Your part carries the front idler fork of a mower's track and slides in the frame to set the tension.

All distances run rearward from the idler axle, in its working position. The fork's back plate ends at 109 mm. The guide is 52 mm square inside and runs from 228 to 438 mm. A 16 mm tension screw pushes on a 6 mm end cap, whose outer face is at 376 mm. The fork moves up to 50 mm back when the track is slackened, and up to 40 mm forward as it stretches. The idler's axle, the slide and the screw lie at one height.

The track pulls the idler back with 3,000 N. When the machine leans on a stump on a bank, 1,100 N acts sideways at the axle. Mud gets in. Quantity: 600 a year.

Bending decides the section. With the fork furthest forward the axle stands 268 mm ahead of the guide, so the side load bends the slide by 1,100 × 268 = 295 N m. Square tube of 50 × 50 × 3 mm has a section modulus of about 7,800 mm³, which gives 38 MPa in S235. The 3,000 N thrust adds about 5.5 MPa.

A square section also keeps the fork upright without a key, and 50 mm leaves 1 mm a side in the guide for paint and dirt.

The tube fills the space from the back plate to the cap, 261 mm, and is sawn square at both ends. In the working position 142 mm of it lies in the guide, and 102 mm at the furthest.

An 8 mm hole crosses it 78 mm from the fork end. The bending stress there is about 31 MPa, less than at the guide's mouth.

CAD program (CadQuery, mm):

```python
"""Slide tube. z runs rearward from its fork end, 109 mm behind the idler axle; x runs across the machine, y up.
FORK_REAR and TENSION_HEAD_X are measured rearward from a point 520 mm behind that axle."""

import cadquery as cq

THIN = 3
PLATE = 6
SLIDE = 50
SLIDE_HOLE = 8
SLIDE_HOLE_AT = 78
FORK_REAR = -417
TENSION_L, TENSION_HEAD_X = 200, 56
SLIDE_END = TENSION_HEAD_X - TENSION_L - PLATE


def tube(width, height, wall, length):
    """Cold-formed rectangular tube along z from 0."""
    bore = (
        cq.Workplane("XY")
        .rect(width - 2 * wall, height - 2 * wall)
        .extrude(length)
        .edges("|Z")
        .fillet(wall)
    )
    return (
        cq.Workplane("XY")
        .rect(width, height)
        .extrude(length)
        .edges("|Z")
        .fillet(2 * wall)
        .cut(bore)
    )


def make_slide_tube():
    hole = (
        cq.Workplane("YZ", origin=(0, 0, SLIDE_HOLE_AT))
        .circle(SLIDE_HOLE / 2)
        .extrude(SLIDE, both=True)
    )
    return tube(SLIDE, SLIDE, THIN, SLIDE_END - FORK_REAR - PLATE).cut(hole)


result = make_slide_tube()
```
